- Frames two pressure gauges at the back of a compressor and keeps knocks off their rims.
- Datum: the plane touching the rear of two upright 25 mm tubes, midway between them and level with the gauges.
- The tubes' centres are 125 mm to each side. Each has two pilot holes for 4.2 mm tapping screws, 25 mm above and below the datum.
- Gauges, seen from behind the machine: one 50 mm across, 10 mm to one side; one 40 mm across, 50 mm to the other. Their faces lie 8.5 mm inside the plane.
- A 6 mm air pipe passes 13.5 mm inside the plane.
- It carries only its own weight and stray knocks.
- Exposed to rain and workshop dirt.
- 20,000 are needed each year.

Nothing here needs strength, only enough stiffness not to rattle or dent. That points to thin sheet with folded edges: 1.5 mm DC01 steel, blanked in one stroke, folded twice and powder coated.

The plate is 264 × 69 mm, which reaches 7 mm past the centre of each tube. Its upper and lower edges fold forward, 13 mm deep over the outside. The folds are 220 mm long, so they end 2.5 mm short of the tubes and let the plate lie flat on them. They reach 11.5 mm inside the mounting plane and stay behind the air pipe.

One round-ended window, 116 × 50 mm, shows both gauges. It is set 17 mm off centre because the gauges are, and leaves 5 or 6 mm beyond them at its ends.

The four screw holes are 5 mm, so the 4.2 mm screws have 0.8 mm of play for the welded frame's errors.

The model, in FreeCAD:

```python
"""Gauge panel. The origin lies on its outer face, 1.5 mm behind the datum plane; z points forward, into the machine."""

import math

import FreeCAD as App
import Part
from FreeCAD import Vector

FRAME_HALF = 125
PANEL_T, PANEL_SIZE, PANEL_SCREW_PITCH, PANEL_WINDOW = 1.5, (264, 69), 50, (-17, 116, 50)
PANEL_FLANGE = (220, 13)  # length and depth of the two folded edges

panel = Part.makeBox(*PANEL_SIZE, PANEL_T, Vector(-PANEL_SIZE[0] / 2, -PANEL_SIZE[1] / 2, 0))
panel = panel.makeFillet(5, [e for e in panel.Edges if e.BoundBox.ZLength > PANEL_T / 2])

window_x, window_length, window_width = PANEL_WINDOW
r = window_width / 2
x0, x1 = window_x - window_length / 2, window_x + window_length / 2
outline = Part.Wire(
    [
        Part.LineSegment(Vector(x0 + r, -r, 0), Vector(x1 - r, -r, 0)).toShape(),
        Part.Arc(Vector(x1 - r, -r, 0), Vector(x1, 0, 0), Vector(x1 - r, r, 0)).toShape(),
        Part.LineSegment(Vector(x1 - r, r, 0), Vector(x0 + r, r, 0)).toShape(),
        Part.Arc(Vector(x0 + r, r, 0), Vector(x0, 0, 0), Vector(x0 + r, -r, 0)).toShape(),
    ]
)
window = Part.Face(outline).extrude(Vector(0, 0, PANEL_T + 2))
window.translate(Vector(0, 0, -1))
panel = panel.cut(window)

for x in (-FRAME_HALF, FRAME_HALF):
    for y in (-PANEL_SCREW_PITCH / 2, PANEL_SCREW_PITCH / 2):
        panel = panel.cut(Part.makeCylinder(5 / 2, PANEL_T + 2, Vector(x, y, -1)))

edge, (length, depth) = PANEL_SIZE[1] / 2, PANEL_FLANGE


def point(y, z):
    return Vector(-length / 2, y, z)


def bend(radius):
    """Quarter arc about the bend axis, from the panel up to the flange."""
    d = radius * math.sqrt(0.5)
    return Part.Arc(
        point(edge, 2 * PANEL_T - radius),
        point(edge + d, 2 * PANEL_T - d),
        point(edge + radius, 2 * PANEL_T),
    ).toShape()


profile = Part.Wire(
    [
        Part.LineSegment(point(edge - 1, 0), point(edge, 0)).toShape(),
        bend(2 * PANEL_T),
        Part.LineSegment(point(edge + 2 * PANEL_T, 2 * PANEL_T), point(edge + 2 * PANEL_T, depth)).toShape(),
        Part.LineSegment(point(edge + 2 * PANEL_T, depth), point(edge + PANEL_T, depth)).toShape(),
        Part.LineSegment(point(edge + PANEL_T, depth), point(edge + PANEL_T, 2 * PANEL_T)).toShape(),
        bend(PANEL_T),
        Part.LineSegment(point(edge, PANEL_T), point(edge - 1, PANEL_T)).toShape(),
        Part.LineSegment(point(edge - 1, PANEL_T), point(edge - 1, 0)).toShape(),
    ]
)
fold = Part.Face(profile).extrude(Vector(length, 0, 0))

result = panel.multiFuse([fold, fold.mirror(Vector(0, 0, 0), Vector(0, 1, 0))]).removeSplitter()
Part.show(result)
```
